Two of these stand across a kitchen cabinet and carry four drawer slides, a left and a right one on each of two tiers. Heights are from the cabinet floor, widths from the middle.

The slides' mounting faces are 271 mm apart, 35 mm long and 24 mm high. Each is held by two M4 screws from inside, 16 mm apart fore and aft. The lower slides' centre lines are at 40 mm. The upper ones can be set at 296, 330 or 364 mm. Overall width is at most 280 mm. Nothing may cross between the tiers, where baskets and bottles move.

With both full baskets drawn, each side of the front piece is pressed down with about 400 N and each side of the rear one pulled up with 192 N. It is held to the floor by 4 mm wood screws, driven from above between the slides, whose hooks reach in to 108 mm from the middle. The kitchen is damp and the piece is seen. We need 120,000 a year.

With nothing allowed across the top, the piece is a U: two legs and a floor run, bent from one length of 25 × 4 mm S235 flat bar and chrome plated. It measures 279 mm outside and 271 mm inside. The legs end at 374 mm, 10 mm above the top screws.

The 4 mm thickness gives an M4 thread almost six turns. All holes are drilled, and the M4 ones tapped, in a jig after bending, so that both legs line up. The inside bend radius is 10 mm, so the leg is straight from 14 mm up, well below the lowest mounting face.

The floor run has 5 mm holes at 88 and 116 mm from the middle. The inner ones leave room for an upright driver. A rear leg's pull bends the run there: 192 N × 49.5 mm / 53 mm³ = 179 MPa, against a yield of 235.

The open legs are limber sideways, so each has a 5 mm hole at 195 mm for a screw to the cabinet's side.

CAD program (CadQuery, mm):

```python
"""Frame."""

import cadquery as cq

WIDTH = 279
BAR_W, BAR_T, FRAME_R = 25, 4, 10
LEG_H = 374
TIER_ZS = (40, 364)  # centre lines of the slides
SETTING_PITCH, SETTINGS = 34, 3  # heights for the upper tier, which is moved by its screws
SCREW_ZS = (TIER_ZS[0], *(TIER_ZS[1] - i * SETTING_PITCH for i in range(SETTINGS)))
SCREW_D = 4
SCREW_YS = (-8, 8)
WOOD_HOLE_D, SIDE_HOLE_Z, FLOOR_HOLE_XS = 5, 195, (-116, -88, 88, 116)  # for 4 mm wood screws

inside = (
    cq.Workplane("XY", origin=(0, 0, BAR_T))
    .box(WIDTH - 2 * BAR_T, BAR_W, LEG_H - BAR_T, centered=(True, True, False))
    .edges("|Y and <Z")
    .fillet(FRAME_R)
)
side_holes = (
    cq.Workplane("YZ")
    .pushPoints([(y, z) for y in SCREW_YS for z in SCREW_ZS])
    .circle(SCREW_D / 2)  # tapped M4
    .extrude(WIDTH, both=True)
    .pushPoints([(0, SIDE_HOLE_Z)])
    .circle(WOOD_HOLE_D / 2)
    .extrude(WIDTH, both=True)
)
floor_holes = (
    cq.Workplane("XY")
    .pushPoints([(x, 0) for x in FLOOR_HOLE_XS])
    .circle(WOOD_HOLE_D / 2)
    .extrude(BAR_T)
)

result = (
    cq.Workplane("XY")
    .box(WIDTH, BAR_W, LEG_H, centered=(True, True, False))
    .edges("|Y and <Z")
    .fillet(FRAME_R + BAR_T)
    .cut(inside)
    .cut(side_holes)
    .cut(floor_holes)
)
```
